- Ties the front and rear legs on one side of a drone's landing gear, so that they don't rack when a skid drags on the ground.
- The legs are upright aluminium tubes, 22 mm across with a 1.5 mm wall. Their centres are 236 mm apart, and the brace meets them 275 mm above the ground.
- It is joined to them for good, and the whole gear is then coated. Each leg already has a 4 mm vent where the brace meets it.
- A hard landing puts 412 N down on each side. Taking half of that as drag, 206 N acts fore and aft at the ground.
- The rotors blow grass and grit against it now and then.
- 200 a year.

Since the joint is permanent and the legs are thin aluminium tube, I weld in a piece of the same 6061 tube, 22 x 1.5 mm. Equal walls heat evenly under the torch, and the shop stocks one size.

Flat ends would touch a round leg along a line only. Both ends are therefore coped to the legs' 22 mm diameter, which gives a close seam nearly all round.

A full cope would run out to feather edges that burn away. I saw the tube to 226 mm, so each end stops 5 mm short of the leg's centre line, and the tips end in small flats.

The brace has no vent of its own, because its air escapes into the legs through theirs. Powder coat goes on after welding and covers the seams.

The model, in CadQuery:

```python
"""Leg brace, along X with Z up. The origin is at its middle, 275 mm above the ground."""

import cadquery as cq

LEG_D = 22
LEG_WALL = 1.5
LEG_PITCH = 236
COPE_LAND = 5


def leg_tube(length):
    return (
        cq.Workplane("YZ", origin=(-length / 2, 0, 0))
        .circle(LEG_D / 2)
        .circle(LEG_D / 2 - LEG_WALL)
        .extrude(length)
    )


LEG_ENDS = [(-LEG_PITCH / 2, 0), (LEG_PITCH / 2, 0)]

tube = leg_tube(LEG_PITCH - 2 * COPE_LAND)
legs = (
    cq.Workplane("XY", origin=(0, 0, -20))
    .pushPoints(LEG_ENDS)
    .circle(LEG_D / 2)
    .extrude(40)
)

result = tube.cut(legs)
```
